This rail carries the left ends of twelve conveyor rollers. Measure lengths from the bed's front end and heights from the rail's underside. The bed is 1,047 mm long.

The rollers' 12 mm axles are spring-loaded and enter from the inner side. They do not come in square: seen from above they are skewed 10°, each left end lying nearer the front. At the rail's inner face the first is at 45.6 mm and the others follow every 80 mm, all 113 mm high. Each tip goes 8.5 mm deep. The rollers' tops are at 138 mm, and a 30 mm wide kerb is welded on just above them.

Two legs hold the rail from below with M6 screws at 62 and 854 mm, on its centre line. Allow 300 N of cartons midway between them. Operators touch the ends. Our deburring tumbler takes pieces up to 300 mm. 200 a year.

I use rectangular steel tube, 30 × 140 × 2.5 mm in S235, sawn to 1,047 mm. Its width matches the kerb, and its top lies 2 mm above the rollers. With 300 N midway between the legs it carries only about 2.5 MPa, so the height comes from the layout and not from strength.

The axle holes are 12.2 mm and go through the inner wall only. The tips end inside the tube, and the outer face stays closed and smooth. The holes are drilled along the axles' own 10° line. Drilled square, they would have to be wider, and the axles would rattle. A jig sets angle and pitch.

The tube is closed, so the leg screws need blind rivet nuts, in two 9 mm holes in the underside.

At this length it is too large to tumble, so the cut ends are brushed to a 0.3 mm break, then powder coated after welding. The axle holes are plugged for the coat: at 0.06 to 0.1 mm a side, it would take 0.12 to 0.2 mm of the 0.2 mm play that the axles slide in.

CAD program (build123d, mm):

```python
"""Left bed rail. The origin is the middle of the section at the front end: z runs along the rail and y points up.
The underside lies at y = -70, and the inner face at x = -15.
BED_YS, BED_Z, ROLLER_Z and the like are places in the whole cell, where the front end is at y = 1783 and the underside at z = 587."""

import math
from collections import defaultdict, namedtuple
from build123d import *

Section = namedtuple("Section", "w h wall r")
EDGE_BREAK = 0.3  # on cut edges that a hand meets
SHORT_EDGE = 7  # shorter edges and round holes are brushed too, but drawn square
RIVET_NUT = {4: 6, 5: 7, 6: 9}
BED_W, BED_YS, BED_Z, BED_RAIL = 490, (1783, 2830), 587, Section(30, 140, 2.5, 4)
BED_Y, BED_L = sum(BED_YS) / 2, BED_YS[1] - BED_YS[0]
ROLLERS = 12
ROLLER_PITCH = 80
ROLLER_Z = 700
SKEW = 10
AXLE_D = 12
ROLLER_YS = [BED_Y + (k - (ROLLERS - 1) / 2) * ROLLER_PITCH for k in range(ROLLERS)]
LEG_YS = (1808, 2600)
LEG_SCREW = (10, 37)
HANGER_SCREWS = [(2062, 607), (2062, 640)]
TRAY_SCREW_YS = (1900, 2100)
COMB_SCREWS = [(y, 645) for y in (2170, 2480, 2790)]


def sin(degrees):
    return math.sin(math.radians(degrees))


def cos(degrees):
    return math.cos(math.radians(degrees))


def tan(degrees):
    return math.tan(math.radians(degrees))


def outline(points, plane=Plane.XY):
    """A sketch through (u, v) or (u, v, corner radius)."""
    flat = [p[:2] for p in points]
    if sum(a[0] * b[1] - b[0] * a[1] for a, b in zip(flat, flat[1:] + flat[:1])) < 0:
        flat.reverse()
    with BuildSketch(plane) as sketch:
        Polygon(*flat, align=None)
        for u, v, radius in (p for p in points if len(p) == 3 and p[2]):
            fillet(sketch.vertices().sort_by_distance((u, v, 0))[0], radius)
    return sketch.sketch


def rectangle(u0, u1, v0, v1, radius=0):
    return [(u0, v0, radius), (u1, v0, radius), (u1, v1, radius), (u0, v1, radius)]


def centred(w, h, radius=0):
    return rectangle(-w / 2, w / 2, -h / 2, h / 2, radius)


def slab(points, z0, z1, plane=Plane.XY, mode=Mode.ADD):
    extrude(outline(points, plane.offset(z0)), amount=z1 - z0, dir=plane.z_dir, mode=mode)


def rods(d, z0, z1, at=((0, 0),), place=Location(), mode=Mode.ADD):
    with Locations(*[place * Pos(x, y, (z0 + z1) / 2) for x, y in at]):
        Cylinder(d / 2, abs(z1 - z0), mode=mode)


def holes(d, z0, z1, at=((0, 0),), place=Location()):
    rods(d, z0, z1, at, place, Mode.SUBTRACT)


def frame(origin, z, x):
    return Location(Plane(origin, x_dir=x, z_dir=z))


X = Vector(1, 0, 0)
Y = Vector(0, 1, 0)
ALONG_X = frame((0, 0, 0), X, Y)  # holes along x, at (y, z)


def box_section(s, length, mitres=(0, 0)):
    """Rectangular tube along z from 0; a mitre moves its end by tan(angle) times x."""
    slab(centred(s.w, s.h, s.r), -s.w, length + s.w)
    slab(centred(s.w - 2 * s.wall, s.h - 2 * s.wall, s.r - s.wall), -s.w, length + s.w, mode=Mode.SUBTRACT)
    a, b = (tan(m) * s.w for m in mitres)
    slab([(-s.w, -a), (s.w, a), (s.w, length + b), (-s.w, length - b)], -s.h, s.h, Plane.XZ, Mode.INTERSECT)


def cut_edges(part):
    """The square edges of outline and windows, each with its two faces."""
    sides = defaultdict(list)
    for face in part.faces():
        for edge in face.edges():
            if edge.length > SHORT_EDGE and not edge.is_closed:
                sides[edge].append(face)
    return {edge: faces for edge, faces in sides.items() if faces[0].normal_at(edge @ 0.5).dot(faces[-1].normal_at(edge @ 0.5)) < cos(60)}


BED_X = (BED_W - BED_RAIL.w) / 2
BED_INSIDE = BED_W / 2 - BED_RAIL.w
ROLLER_AXIS, ROLLER_REAR = Vector(cos(SKEW), sin(SKEW), 0), Vector(-sin(SKEW), cos(SKEW), 0)
ROLLER_FRAMES = [frame((0, y, ROLLER_Z), ROLLER_AXIS, ROLLER_REAR) for y in ROLLER_YS]
LEG_SCREW_YS = [y + LEG_SCREW[1] for y in LEG_YS]
TRAY_SCREWS = [(BED_X + 1, y) for y in TRAY_SCREW_YS]


def bed_rail_place(hand):
    return frame((hand * BED_X, BED_YS[0], BED_Z + BED_RAIL.h / 2), Y, -X)


def bed_rail(hand):
    own = bed_rail_place(hand).inverse()
    with BuildPart() as part:
        box_section(BED_RAIL, BED_L)
        for place in ROLLER_FRAMES:
            holes(AXLE_D + 0.2, hand * (BED_INSIDE - 10), hand * BED_X, place=own * place)
        holes(RIVET_NUT[6], BED_Z, BED_Z + 10, [(hand * BED_X, y) for y in LEG_SCREW_YS], own)
        if hand > 0:
            holes(RIVET_NUT[6], BED_INSIDE, BED_X, HANGER_SCREWS, own * ALONG_X)
            holes(RIVET_NUT[5], BED_INSIDE, BED_X, COMB_SCREWS, own * ALONG_X)
            holes(RIVET_NUT[5], BED_Z, BED_Z + 10, TRAY_SCREWS, own)
    return part.part


blank = bed_rail(-1)

with BuildPart() as part:
    add(blank)
    chamfer(list(cut_edges(part)), EDGE_BREAK)

result = part.part
```
